We need the inner panel of a drone's removable left wing, from y 135 at the body to y 300. Coordinates in mm: x forward, y outboard, z up.

At the body the section is 356 long, nose at x 123, 39 thick. Two carbon tubes pass right through the panel: 16 mm at x -70, z 126.5, and 10 mm at x -140, z 124.5. They take the bending. A 6 × 30 mm pin, half in each side, sits at x 95, z 126 and takes 66 N vertically. The body offers a socket 16.3 × 8.3, 16.5 deep, at x -105, z 124, with an M3 screw from above at y 126. Three plugs, 12 × 5, mate at (46, 128), (26, 128) and (-156, 122.5).

At y 300 the section is 276 long, nose at x 22. The outer panel enters with two hollow spigots, 56.8 × 14.1 and 45.8 × 16.4, 8 long, and is never taken out. The spigots' round ends are centred on (-7.2, 126.1) and (-49.8, 127.5), and on (-91.3, 126.7) and (-120.7, 125.4). The outer panel's end rib has a 9 mm hole at (-156, 122.5) for the servo lead. Make 30 a year; the wing must not rock.

The tubes carry the bending, so the panel only has to keep its shape, pass torsion and locate the wing. Sintered PA12 with a 0.85 mm skin does that, with ribs and tube sleeves printed in.

Each tube gets a land 20 mm long at the root, reamed 0.05 mm over the tube. Beyond it the bore opens to 0.6 mm over, so the tube bears at the root and again in the outer panel, and only a short length needs reaming.

The pin's seat is 6.4 mm, deliberately loose. The pin is bonded while the wing sits on the body, so print errors don't set the wing's angle.

A 16 × 16 × 8 mm tab enters the body's socket with 0.15 mm clearance above and below. It holds an M3 insert for the one screw that keeps the wing on. End ribs are 1.5 mm thick, the middle rib 1 mm. Openings in the ribs pass the leads.

The model, in build123d:

```python
"""Left inner wing."""

import math
from collections import namedtuple
from functools import cache
from build123d import *

WING_TOP, WING_BOTTOM = (1, (18, 24, 17, 10, 6)), (1, (10, 9.5, 8.5, 10, 7))  # reflexed, 11% thick
BODY_TOP, BODY_BOTTOM = (0.5, (130, 150, 160, 95, 130)), (0.5, (155, 195, 250, 185, 95))
WING_Z, TRAILING_EDGE = 122, 1.2
ROOT_Y, KINK_Y, TIP_Y = 135, 300, 635
ROOT_ROW = (ROOT_Y, 123, -233, 0, 0, 26, 13, 0)
KINK_ROW = (KINK_Y, 22, -254, 0, 0, 21, 10, 0)
TIP_ROW = (TIP_Y, -140, -310, -3, 3, 12, 6, 0)  # 2 degrees of washout
BODY_ROWS = [
    (0, 283, -352, -36, -4, 70, 100, 1),
    (15, 279, -349, -35, -4, 68, 99, 1),
    (30, 267, -339, -32, -3, 63, 97, 0.95),
    (45, 245, -322, -27, -2, 56, 94, 0.85),
    (60, 215, -305, -20, -1, 48, 88, 0.7),
    (75, 183, -288, -11, 0, 39, 77, 0.55),
    (90, 158, -271, -4, 0, 32, 56, 0.38),
    (105, 143, -253, -1, 0, 29, 31, 0.2),
    (120, 132, -239, 0, 0, 27, 17, 0.06),
    ROOT_ROW,
]
WING_WALL = 0.85
END_RIB = 1.5
RIB = 1
PLAY = 0.15
LEAD_IN = 0.5
INSERT_D = 4
JOINERS = [(-70, 126.5, 16, 14, 400), (-140, 124.5, 10, 8, 440)]
REAM_PLAY, LAND, LAND_WALL = 0.05, 20, 2  # the sleeves are reamed on both sides of the root
INCIDENCE_AT, INCIDENCE_PIN, INCIDENCE_SEAT = (95, 126), (6, 30), 6.4  # bonded into the wing while that is on the body
KINK_SLOTS = [(-57, 0), (-129, -83)]
SPIGOT = 8
TAB_X = -105
TAB_Z = 124
TAB = (16, 16, 8)
ROOT_SCREW_Y = 126
TAB_POST = 4
MID_RIB_Y = 217
LEAD_X = -156
LEAD_Z = 122.5
LEAD_HOLE = 9
ROOT_SLOT = (-22, 12)  # to reach the leads behind the root ribs
Connector = namedtuple("Connector", "wide high depth socket plug")
MR30 = Connector(12, 5, 5, 11, 8)
POCKET_WALL = 1.2
ROOT_PLUGS = {"front": (46, 128), "rear": (26, 128), "servo": (LEAD_X, LEAD_Z)}  # x and z; they mate as the wing slides home
SADDLE_RIB = 2
UP, DOWN = (Align.CENTER, Align.CENTER, Align.MIN), (Align.CENTER, Align.CENTER, Align.MAX)
FAR = 400


def ordinate(shape, u):
    power, weights = shape
    return math.sqrt(u) * (1 - u) ** power * sum(w * math.comb(4, k) * u**k * (1 - u) ** (4 - k) for k, w in enumerate(weights))


@cache
def fullest(shape):
    return max(ordinate(shape, k / 200) for k in range(201))


def height(row, u, side):
    """The upper (1) or lower (-1) surface above WING_Z, at u of the row's chord."""
    nose, tail, over, under, share = row[3:8]
    wing, body, size = (WING_TOP, BODY_TOP, over) if side > 0 else (WING_BOTTOM, BODY_BOTTOM, under)
    half = size * ((1 - share) * ordinate(wing, u) / fullest(wing) + share * ordinate(body, u) / fullest(body))
    return nose + (tail - nose) * u + side * (half + u * TRAILING_EDGE / 2)


def between(a, b, t):
    return tuple(p + (q - p) * t for p, q in zip(a, b))


def skin_z(x, y, side):
    """The height of the skin over a point of the plan."""
    rows = [*BODY_ROWS, KINK_ROW, TIP_ROW]
    a, b = next((a, b) for a, b in zip(rows, rows[1:]) if abs(y) <= b[0])
    row = between(a, b, (abs(y) - a[0]) / (b[0] - a[0]))
    return WING_Z + height(row, (row[1] - x) / (row[1] - row[2]), side)


def camber_z(x, y):
    return (skin_z(x, y, 1) + skin_z(x, y, -1)) / 2


def thickness(x, y):
    return skin_z(x, y, 1) - skin_z(x, y, -1)


def spaced(turn, blunt=0):
    """Stations along a chord, close at the nose and again toward the tail, the more so if that is blunt."""
    sweep = (0.85 + 0.13 * blunt) * math.pi
    return (1 - math.cos(sweep * turn)) / (1 - math.cos(sweep))


def surface(row, turn):
    """A point of a row's section; turn runs from -1 (tail, below) over the nose to 1. A row may end in a rise and a lean; those here have neither."""
    u = spaced(turn, math.sqrt(row[7]))
    rise, lean = row[8:] or (0, 0)
    h = height(row, u, 1 if turn > 0 else -1)
    return Vector(row[1] + (row[2] - row[1]) * u, row[0] - h * math.sin(math.radians(lean)), WING_Z + rise + h * math.cos(math.radians(lean)))


def sections(rows, wall=0.0, first=0.0, last=1.0):
    """The rows' outlines or, with a wall, those of the room inside, from turn first to turn last."""
    outlines = []
    for k, row in enumerate(rows):
        before, after = rows[max(k - 1, 0)], rows[min(k + 1, len(rows) - 1)]
        lean = math.radians(row[9] if row[8:] else 0)
        end = last + (0.02 * row[7] if wall else 0)
        halves = []
        for side in (-1, 1):
            halves.append([])
            for turn in (side * (first + (end - first) * n / 14) for n in range(15)):
                point = surface(row, turn)
                if wall:
                    along = surface(row, turn + 0.002) - surface(row, turn - 0.002)
                    inward = along.cross(Vector(0, math.cos(lean), math.sin(lean))).normalized()
                    normal = along.cross(surface(after, turn) - surface(before, turn)).normalized()
                    point += inward * (wall / abs(normal.dot(inward)))
                halves[-1].append(point)
        below, above = halves[0][::-1], halves[1]
        curves = [below, above] if first else [below + above[1:]]
        edges = [Edge.make_spline(points, parameters=list(range(len(points)))) for points in curves]
        if not first:  # lower and upper skin part at the leading edge
            edges = [edges[0].trim(a, b) for a, b in ((below[0], below[-1]), (above[0], above[-1]))]
        edges += [Edge.make_line(a[-1], b[0]) for a, b in zip(curves, curves[1:] + curves[:1])]
        outlines.append(Wire(edges))
    return outlines


def lofted(rows, wall=0.0, last=1.0):
    return Solid.make_loft(sections(rows, wall, last=last), ruled=len(rows) == 2)


def across(y):
    """The plane of a rib: sketch x and y are the aircraft's x and z, and it faces the right wing."""
    return Plane.XZ.offset(-y)


def drilled(d, depth):
    """A hole down from z = 0 with a lead-in, as a tool to cut with."""
    with BuildPart() as tool:
        with BuildSketch(Plane.XZ):
            Polygon((0, 0.1), (0, -depth), (d / 2, -depth), (d / 2, -LEAD_IN), (d / 2 + LEAD_IN + 0.1, 0.1), align=None)
        revolve(axis=Axis.Z)
    return tool.part


def shell(skin, room, frame, cuts):
    """A skin that is hollow but for the frame printed inside it, less the cuts."""
    with BuildPart() as hollow:
        add(room)
        add(frame, mode=Mode.SUBTRACT)
    with BuildPart() as piece:
        add(skin)
        add(hollow.part, mode=Mode.SUBTRACT)
        add(cuts, mode=Mode.SUBTRACT)
    return piece.part


def rib_slot(y, rear, front, rim=3.5, grow=0.0):
    """A lightening hole for the rib at y, as a sketch."""
    high = min(thickness(rear, y), thickness(front, y)) - 2 * rim
    ends = [(x, camber_z(x, y)) for x in (rear + high / 2, front - high / 2)]
    with BuildSketch() as slot:
        SlotCenterPoint(between(*ends, 0.5), ends[1], high + 2 * grow)
    return slot.sketch


def on_root(x, z, side=1):
    """A place on the wing's root; its z points outboard."""
    return Plane((x, side * ROOT_Y, z), x_dir=(1, 0, 0), z_dir=(0, side, 0)).location


def pocket(c, grow, length):
    """The room for a bonded plug or socket or, grown by a wall, the boss round it; it reaches both ways from the mating face."""
    with BuildPart() as block:
        Box(c.wide + 2 * (PLAY + grow), c.high + 2 * (PLAY + grow), 2 * length)
    return block.part


def root_pockets(side, places):
    """The bosses behind a root rib, and the pockets through them."""
    with BuildPart() as bosses:
        for c, at in places:
            with Locations(on_root(*at, side)):
                add(pocket(c, POCKET_WALL, c.plug))
    with BuildPart() as pockets:
        for c, at in places:
            with Locations(on_root(*at, side)):
                add(pocket(c, 0, c.socket + 1))
    return bosses.part, pockets.part


def incidence_boss(side):
    """The boss of the incidence pin on both sides of the root, on a web from skin to skin."""
    with BuildPart() as boss:
        with BuildSketch(Plane(on_root(*INCIDENCE_AT, side))):
            Circle(INCIDENCE_PIN[0] / 2 + LAND_WALL)
            Rectangle(SADDLE_RIB, 60)
        extrude(amount=INCIDENCE_PIN[1] / 2 + END_RIB, both=True)
    return boss.part


FLIP = Location((0, 0, 0), (180, 0, 0))


def spars(start, ends, play):
    """Sleeves for the joiner tubes, each on a shear web."""
    with BuildPart() as frame:
        for (x, z, d, _, _), end in zip(JOINERS, ends):
            with BuildSketch(across(start)):
                with Locations((x, z)):
                    Circle(d / 2 + play + WING_WALL)
                    Rectangle(WING_WALL, 60)
            extrude(amount=start - end)
    return frame.part


def ribs(*places):
    with BuildPart() as frame:
        for y, thick in places:
            with Locations((-100, y, WING_Z)):
                Box(2 * FAR, thick, 100)
    return frame.part


def rib_holes(y, *slots, lead=True):
    with BuildPart() as cuts:
        with BuildSketch(across(y)):
            for slot in slots:
                add(rib_slot(y, *slot))
            if lead:
                with Locations((LEAD_X, LEAD_Z)):
                    Circle(LEAD_HOLE / 2)
        extrude(amount=END_RIB + 0.5, both=True)
    return cuts.part


def kink_slots(grow, start, end):
    """The slots in the ribs where the panels meet, grown all round, between two values of y."""
    with BuildPart() as prisms:
        with BuildSketch(across(start)):
            for slot in KINK_SLOTS:
                add(rib_slot(KINK_Y, *slot, grow=grow))
        extrude(amount=start - end)
    return prisms.part


connectors = [(MR30, at) for at in ROOT_PLUGS.values()]

rows, (bosses, pockets) = [ROOT_ROW, KINK_ROW], root_pockets(1, connectors)
with BuildPart() as skin:
    add(lofted(rows))
    with BuildSketch(across(ROOT_Y)):  # root tab
        with Locations((TAB_X, TAB_Z)):
            Rectangle(TAB[0], TAB[2])
    extrude(amount=TAB[1])
    chamfer(skin.edges().group_by(Axis.Y)[0], 0.8)
with BuildPart() as frame:
    add(ribs((ROOT_Y, 2 * END_RIB), (MID_RIB_Y, RIB), (KINK_Y, 2 * END_RIB)))
    add(spars(ROOT_Y, (KINK_Y, KINK_Y), 2 * PLAY))
    for x, z, d, _, _ in JOINERS:  # lands
        with Locations(on_root(x, z)):
            Cylinder(d / 2 + LAND_WALL, LAND, align=UP)
    with Locations((TAB_X, ROOT_Y, TAB_Z)):  # post from skin to skin behind the tab
        Box(TAB[0], 2 * TAB_POST, 100)
    add([bosses, incidence_boss(1), kink_slots(RIB, KINK_Y - SPIGOT, KINK_Y)])
with BuildPart() as cuts:
    add(rib_holes(ROOT_Y, (*ROOT_SLOT, 6), lead=False))
    add(rib_holes(MID_RIB_Y, (-55, 48), (-129, -83)))
    add([rib_holes(KINK_Y), kink_slots(0, KINK_Y - SPIGOT - 1, KINK_Y + 1), pockets])
    for x, z, d, _, _ in JOINERS:
        with Locations(on_root(x, z) * FLIP):
            add(drilled(d + REAM_PLAY, LAND))
            with Locations((0, 0, -LAND)):  # relieved: the tubes bear again in the outer panel
                Cylinder(d / 2 + 2 * PLAY, KINK_Y, align=DOWN)
    with Locations(on_root(*INCIDENCE_AT) * FLIP):
        add(drilled(INCIDENCE_SEAT, INCIDENCE_PIN[1] / 2))
    with Locations((TAB_X, ROOT_SCREW_Y, TAB_Z + TAB[2] / 2)):
        add(drilled(INSERT_D, TAB[2] + 1))

result = shell(skin.part, lofted(rows, WING_WALL, last=0.91), frame.part, cuts.part)
```
